A folding stand for a small aircraft has legs that swing on two aluminium rails. This part joins a rail to a front leg's pivot and anchors the gas spring that holds the leg open.

Datum: pivot axis; x aft, z up.

- Pivot: M5 bolt at (0, 0).
- Rail: 15 mm square, weldable aluminium. Its axis is at z -38.5 and it starts about 11 mm aft of the pivot. It lies against the part's inner face and must be joined for good.
- Thrust disc: 27 mm across, on the inner face round the pivot, located by four 2.6 mm printed pegs on a 21 mm circle.
- Gas spring bracket, on the outer face: two M3 screws at (20.2, 13.8) and (37.8, -3.8). Nothing may stand out behind, where the folding leg passes 1 mm from the inner face.
- Spring force: 150 N, nearly upright, acting 10.5 mm outside the outer face.
- Outdoor use, wet grass.
- 600 a year.

The part ties three flat interfaces together in one plane, so a flat plate is enough. I laser-cut it from 3 mm aluminium 5052-H32, which welds to the rail and resists wet grass without a coating.

The lower edge runs 4 mm past the rail, which leaves a step for a fillet weld. The plate covers about 27 mm of the rail's length.

A slanted ear carries the spring bracket. The spring's offset from the middle of the plate's thickness bends it by 150 N x 12 mm = 1.8 N m. Across the ear's 41 mm width, less the two screw holes, that gives about 34 MPa, low even for metal softened by welding.

The two bracket holes are tapped M3 in the plate itself: 3 mm gives six threads, and no nut is needed behind. The peg holes are 3 mm for 2.6 mm pegs, so that all four enter together despite the scatter of printing and cutting. The pivot hole is 5.2 mm. Corners are rounded to 7 mm, because hands fold this stand.

The model, in build123d:

```python
"""Front corner plate, drawn flat about the pivot axis: x aft, y up, z through the thickness from its middle."""

import math
from build123d import *

FRONT = dict(pivot=(139, 159), lean=4.5, way=1, bar=-22, lug=190, cradle=(309, 410), bracket=(29, 5, 45),
             plate=[(-14, 16), (-14, -50), (38, -50), (38, -13), (47, -4), (18, 25), (8, 16)])
PLATE_T = 3
BRACKET_PITCH = 25
DISC_PCD = 21
DISC_PEG_HOLE = 3


def rounded(points, radius=0, grow=0):
    """A face in the XY plane with rounded corners, grown or shrunk all round."""
    face = Face(Wire.make_polygon(points))
    face = face if face.normal_at().Z > 0 else Face(Wire.make_polygon(points[::-1]))
    face = face.fillet_2d(radius, face.vertices()) if radius else face
    return Face(face.outer_wire().offset_2d(grow)) if grow else face


def pad(points, radius, z0, z1, mode=Mode.ADD, at=Location()):
    """An outline of the plan, extruded between two heights."""
    add(at * Pos(0, 0, z0) * Solid.extrude(rounded(points, radius), (0, 0, z1 - z0)), mode=mode)


def polar(r, degrees):
    return r * math.cos(math.radians(degrees)), r * math.sin(math.radians(degrees))


def bolt_circle(d, count, start=0):
    return [polar(d / 2, start + 360 * k / count) for k in range(count)]


def bracket_holes(end):
    x, z, angle = end["bracket"]
    return [(x + u, z + v) for u, v in bolt_circle(BRACKET_PITCH, 2, angle + 90)]


end = FRONT

with BuildPart() as plate:
    pad(end["plate"], 7, -PLATE_T / 2, PLATE_T / 2)
    Hole(2.6)
    with Locations(*bolt_circle(DISC_PCD, 4)):
        Hole(DISC_PEG_HOLE / 2)
    with Locations(*bracket_holes(end)):
        Hole(1.5)

result = plate.part
```
